- Ties an outdoor battery cabinet to its concrete pad. Four per cabinet, 1,200 a year.
- Datum: the foot of the cabinet's side face, at pad level, in line with the anchor.
- Plinth: a steel channel. Its side is flat from 8 mm above the pad; below that it curves inward at 8 mm radius. The channel ends 35 mm to one side of the datum.
- Anchor: M12, 21 mm out from the side face, standing 36 mm out of the pad. Its nut has a 26 mm flange. Drilled anchors may stray 1 mm.
- Load: wind suction, taken as 1 kN/m² on the front of the empty 260 kg cabinet, gives about 0.6 kN upward and 0.55 kN forward per anchor.
- The pad is often wet.
- Room: 150 mm out from the side face.

The tab has to carry a small pull from an anchor 21 mm outside the plinth, in the wet. I cut it by laser from S235 plate, weld it to the channel, then hot-dip galvanise and powder coat both together.

The plate is 8 mm thick because the channel's flat side begins at that height. The tab's top edge then touches steel along the weld; a 5 mm tab would leave a 0.6 mm gap over the bend. Strength doesn't decide: 600 N x 21 mm / (70 x 8² / 6 mm³) = 17 MPa.

It is 70 mm long, 35 mm to each side of the anchor, so it ends flush with the channel. The hole is cut at 14.5 mm. Zinc and powder, together about 0.15 mm thick, close it to 14.2 mm, which lets the M12 anchor stray 1.1 mm each way. A 14 mm hole would close to 13.7 mm and leave 0.85 mm, which is 0.15 mm too little. The nut's flange stays 8 mm from the side face, which leaves room for the weld. At 40 mm wide, the tab reaches 6 mm past the flange. Its two outer corners are rounded to 3 mm.

The part in OpenSCAD (millimetres):

```openscad
// Anchor tab.

$fn = 96;

anchor_tab = [40, 70, 8];
anchor_out = 21;
anchor_d = 14.5;  // M12 anchor; the coating closes it to 14.2
corner_r = 3;
eps = 0.01;

out = anchor_tab[0];
long = anchor_tab[1];
t = anchor_tab[2];

// The tab's outline; the two outer corners are rounded.
module outline() {
    hull() {
        translate([0, -long / 2])
            square([out - corner_r, long]);
        for (side = [-1, 1])
            translate([out - corner_r, side * (long / 2 - corner_r)])
                circle(r = corner_r);
    }
}

difference() {
    linear_extrude(height = t)
        outline();
    translate([anchor_out, 0, -eps])
        cylinder(d = anchor_d, h = t + 2 * eps);
}
```
